- Holds the magnet ring of a direct-drive gimbal motor and turns with the axis. Peak torque 0.75 N·m.
- Heights run from the face that lies on the link plate it drives.
- Magnet ring: 58 mm outside, from 6.5 to 15.5 mm high, bonded in. It has its own steel back, which carries the flux.
- Stator inside it: 52 mm across. Its windings reach down to 5 mm and lie between radii of about 18 and 25 mm; they need air.
- Shaft: a 13.97 mm spigot passes through the centre. Its 34 mm flange, inside the cup, has four M3 threads on a 26 mm circle. Screws come from under the link plate.
- A fixed plate begins at 17 mm, with screw heads 1.65 mm high under it, outside a radius of 32 mm; fixed stops stand outside a radius of 41 mm.
- Needed: 20 a year.

Because the ring carries its own flux, the cup need not be steel. I turn it from 6061-T6. What matters is that the magnets run true to the shaft, so the 58.05 mm magnet seat and the 14 mm centre bore are cut in one chucking.

Below the seat the bore steps in to 56.5 mm. This narrow ledge sets the ring at 6.5 mm while the adhesive cures. The bond sees 0.75 N·m / 29 mm = 26 N over some 1,600 mm², which is next to nothing.

The outside is 60 mm, for a wall of about 1 mm. The height is 16 mm: it covers the ring and clears the fixed plate by 1 mm. The floor is 1.5 mm, 3.5 mm clear of the windings, and is clamped between flange and link plate. Eight 8 mm holes on a 46 mm circle, just outside the flange, let some air in under the coils where the link plate leaves them open. The cup is anodised.

The part in build123d (millimetres):

```python
"""Magnet cup."""

import math
from build123d import *

M3_FREE = 3.4
EDGE = 0.3  # edge break and lead-in
BOND = 0.05
CUP_D, CUP_FLOOR, CUP_H, CUP_EDGE, CUP_BORE, CUP_VENT, CUP_VENT_PCD = 60, 1.5, 16, 0.8, 14, 8, 46
DRIVE_MAGNETS = dict(inside=53, outside=58, low=6.5, high=15.5, poles=22, ring=55)
SHAFT_PCD = 26


def polar(r, angle):
    return r * math.cos(math.radians(angle)), r * math.sin(math.radians(angle))


def ring_of(diameter, count, start=0):
    return [polar(diameter / 2, start + 360 * k / count) for k in range(count)]


def lands(start, *steps, bore=False, lead=(EDGE, EDGE)):
    """(r, z) along a stepped round face, from z = start through (diameter, z) steps. Outer corners are broken; lead is the chamfer at each end."""
    way = -1 if bore else 1
    points = [(steps[0][0] / 2 - way * lead[0], start), (steps[0][0] / 2, start + lead[0])] if lead[0] else [(steps[0][0] / 2, start)]
    for (d, z), (following, _) in zip(steps, steps[1:]):
        a, b, c = d / 2, following / 2, min(EDGE, round(abs(d - following) / 5, 1))
        if abs(a - b) < EDGE:
            points += [(a, z), (b, z + EDGE)] if way * (a - b) > 0 else [(a, z - EDGE), (b, z)]
        else:
            points += [(a, z - c), (a - way * c, z), (b, z)] if way * (a - b) > 0 else [(a, z), (b - way * c, z), (b, z + c)]
    d, z = steps[-1]
    return points + ([(d / 2, z - lead[1]), (d / 2 - way * lead[1], z)] if lead[1] else [(d / 2, z)])


def half_section(outside, inside=None):
    """The sketch to revolve about Z: between an outer and an inner row of (r, z)."""
    inside = inside or [(0, outside[0][1]), (0, outside[-1][1])]
    with BuildSketch(Plane.XZ) as section:
        Polygon(*outside, *reversed(inside), align=None)
    return section.sketch


CUP_OUTSIDE = lands(0, (CUP_D, CUP_H), lead=(CUP_EDGE, 0.2))
CUP_INSIDE = lands(0, (CUP_BORE, CUP_FLOOR), (DRIVE_MAGNETS["outside"] - 1.5, DRIVE_MAGNETS["low"]), (DRIVE_MAGNETS["outside"] + BOND, CUP_H), bore=True, lead=(EDGE, 0.2))

with BuildPart() as cup:
    revolve(half_section(CUP_OUTSIDE, CUP_INSIDE), Axis.Z)
    with BuildSketch():
        with Locations(*ring_of(SHAFT_PCD, 4, 45)):
            Circle(M3_FREE / 2)
        with Locations(*ring_of(CUP_VENT_PCD, 8)):
            Circle(CUP_VENT / 2)
    extrude(amount=CUP_FLOOR, mode=Mode.SUBTRACT)

result = cup.part
```
